The coil of a circuit breaker's magnetic release needs an iron path outside it, from the fixed core at one end to the moving armature at the other. Sizes are in mm; x runs along the coil's axis from the core's flange, which the yoke must touch.

- Core: flange 7.5 diameter; behind it a spigot 4.4 diameter, x −1.5 to 0
- Coil: 10.1 diameter, x 0.4 to 16.6; both leads leave it on the side away from the groove; the far one, 0.9 thick, bends outward there at a middle radius of 1.8 and runs on past the far plate, its middle 5.95 below the axis (the groove being above) and 4.6 to one side
- Tube round the armature: 8.2 diameter; slides in from the far end with the core already in it
- Armature at rest: 6 diameter, x 7.8 to 18.8
- Housing: a groove 1.7 wide, 7.4 to 9.1 from the axis, and 12.2 across; a rib 6.5 from the axis on the other side; a post at x = −1.6
- Flux at the peak of 80 A: about 15 µWb
- 2,000,000 a year

The coil's leads need one open side, so the yoke is a U: a back in the housing's groove and a plate at each end of the coil.

Strip of 1.5 x 12 mm fits the groove. Its 18 mm² carries 15 µWb at 0.8 T, where mild steel is still far from saturated. The plates stand 17 mm apart inside, which leaves about 0.4 mm at each end of the coil.

The near plate has a 4.5 mm hole for the core's spigot, and the flange bears on the steel round it. The far plate has an 8.3 mm hole, so tube and core can slide in lengthwise. It surrounds the armature's back end at rest, where the pull has to start.

Beside that hole 1.85 mm of steel remains, more than the strip's thickness, so it can be pierced cleanly. The free corners are rounded at R5, so that the coil's far lead passes with about 0.3 mm to spare; a square corner would hit it. Bends have an inside radius of 1.5 mm. A progressive die makes it all from DC01 strip, and zinc follows against rust.

The model, in CadQuery:

```python
"""Yoke. The brief's x = 0 is at X = 1 here; the coil's axis is at Y = 35, Z = 0, and the groove lies towards +Y."""

import cadquery as cq

PIN_PLAY = 0.1
COIL_V = 35
YOKE_T, YOKE_W, YOKE_U, YOKE_V, YOKE_R = 1.5, 12, (0.25, 18.75), (29, 43.25), 5
TUBE_D = 8.2
SPIGOT_D = 4.4


def strip(thickness, width):
    """A strip bent into a U, wider than needed on both sides."""
    half = thickness / 2
    inner, outer = thickness, 2 * thickness
    (left, right), (low, high) = YOKE_U, YOKE_V
    return (
        cq.Workplane("XY")
        .moveTo(left - half, low)
        .lineTo(left - half, high + half - outer)
        .tangentArcPoint((outer, outer))
        .lineTo(right + half - outer, high + half)
        .tangentArcPoint((outer, -outer))
        .lineTo(right + half, low)
        .lineTo(right - half, low)
        .lineTo(right - half, high - half - inner)
        .tangentArcPoint((-inner, inner))
        .lineTo(left + half + inner, high - half)
        .tangentArcPoint((-inner, -inner))
        .lineTo(left + half, low)
        .close()
        .extrude(width, both=True)
    )


def outline(thickness, width, radius):
    """The yoke's side view, with rounded ends, drawn out across both legs."""
    (left, right), (low, high) = YOKE_U, YOKE_V
    return (
        cq.Workplane("YZ", origin=(left - thickness, 0, 0))
        .moveTo(low + radius, -width / 2)
        .lineTo(high + thickness, -width / 2)
        .lineTo(high + thickness, width / 2)
        .lineTo(low + radius, width / 2)
        .tangentArcPoint((-radius, -radius))
        .lineTo(low, radius - width / 2)
        .tangentArcPoint((radius, -radius))
        .close()
        .extrude(right - left + 2 * thickness)
    )


def yoke_holes():
    return SPIGOT_D + 0.1, TUBE_D + PIN_PLAY


yoke = strip(YOKE_T, YOKE_W).intersect(outline(YOKE_T, YOKE_W, YOKE_R))
for u, d in zip(YOKE_U, yoke_holes()):
    yoke = yoke.cut(
        cq.Workplane("YZ", origin=(u - YOKE_T, COIL_V, 0)).circle(d / 2).extrude(2 * YOKE_T)
    )

result = yoke
```
